A finger length adjuster slides along a 10 mm wide aluminium rail, guided by two of these posts 10 mm apart in the rail's 3.7 mm slot. Counted from the slider's outer face, the post enters a 3.5 mm hole with a recess 5 mm wide and 0.8 deep, passes the rail, and ends in a 3.5 mm recess in a 3 mm link, whose inner face is at 13.1 mm and recess floor at 13.9 mm; an M2 x 6 screw comes through the link with its head seated at 14.9 mm. Each post takes up to about 65 N across, only its outer end can be reached while the screw is tightened, and 1,000 are needed a year.

Sliding in an aluminium slot under 65 N calls for a smooth, hard-wearing pin, so the post is turned from stainless 303 and passivated. A 3.4 mm shank leaves 0.3 mm of play in the slot.

The head is 4.8 mm across and 0.8 mm high, so it lies flush in the slider. The shank is 13.1 mm long and reaches the floor of the link's recess. The screw therefore clamps post and link hard together, while the slider stays captive under the head.

The M2 thread is 6 mm deep, and the screw uses 5 mm of it. With a 2 mm hole there, the shank's section modulus is 3.4 mm³. Even with all 65 N at the middle of a 10.6 mm span, the stress is 65 × 10.6 / 4 / 3.4 = 51 MPa.

A round flush head can't be gripped, so it has a broached 2 mm hexagon socket, 2.5 mm deep, for a key.

The part in build123d (millimetres):

```python
"""Guide post. z = 0 is the underside of its head, 0.8 inside the slider's outer face, and +z runs to the link.

SLIDER_OUT and LINK_IN count from the middle of the rail's width, positive toward the head.
"""

from build123d import *

SLIDER_OUT = 7.8
POST_HEAD_D = 4.8
POST_D, POST_HEAD_H, POST_THREAD = 3.4, 0.8, 6
POST_KEY, POST_KEY_DEPTH, POST_KEY_HOLE = 2, 2.5, (2.05, 3)  # socket for a 2 mm hexagon key, and the hole that it is broached in
LINK_IN = -5.3
POST_SINK = 0.8


def level(z):
    return Plane.XY.offset(z)


def outline(plane, corners, grow=0):
    """A closed sketch through corners (a, b) or (a, b, radius)."""
    with BuildSketch(plane) as sketch:
        Polygon(*[c[:2] for c in corners], align=None)
        for a, b, *radius in corners:
            if radius:
                fillet(vertices().sort_by_distance((a, b, 0))[0], radius[0])
        if grow:
            offset(amount=grow, kind=Kind.INTERSECTION)
    return sketch.sketch


def boss(at, way, d, length, mode=Mode.ADD):
    with Locations(Plane(at, z_dir=way)):
        Cylinder(d / 2, length, align=(Align.CENTER, Align.CENTER, Align.MIN), mode=mode)


def bore(at, way, d, depth):
    boss(at, way, d, depth, Mode.SUBTRACT)


def drilled(at, way, d, depth, thread=0, thread_depth=0):
    """A blind hole that ends in the drill's point, tapped if it has a thread."""
    with Locations(Plane(at, z_dir=way) * Pos(0, 0, depth)):
        Cone(d / 2, 0, 0.3 * d, align=(Align.CENTER, Align.CENTER, Align.MIN), mode=Mode.SUBTRACT)
    bore(at, way, d, depth)
    if thread:
        bore(at, way, thread, thread_depth)


def section(profile):
    """The half section of a round piece from (radius, z), closed along its axis."""
    return outline(Plane.XZ, [(0, profile[0][1]), *profile, (0, profile[-1][1])])


Z = Vector(0, 0, 1)
POST_L = SLIDER_OUT - POST_HEAD_H - LINK_IN + POST_SINK
POST_PROFILE = [(POST_HEAD_D / 2 - 0.2, -POST_HEAD_H), (POST_HEAD_D / 2, 0.2 - POST_HEAD_H), (POST_HEAD_D / 2, 0), (POST_D / 2, 0), (POST_D / 2, POST_L - 0.2), (POST_D / 2 - 0.2, POST_L)]

with BuildPart() as post:
    revolve(section(POST_PROFILE), Axis.Z)
    bore((0, 0, -POST_HEAD_H), Z, 1.6, POST_L + POST_HEAD_H)
    bore((0, 0, POST_L), -Z, 2, POST_THREAD)
    drilled((0, 0, -POST_HEAD_H), Z, *POST_KEY_HOLE)
    with BuildSketch(level(-POST_HEAD_H)):
        RegularPolygon(POST_KEY / 2, 6, major_radius=False)
    extrude(amount=POST_KEY_DEPTH, mode=Mode.SUBTRACT)

result = post.part
```
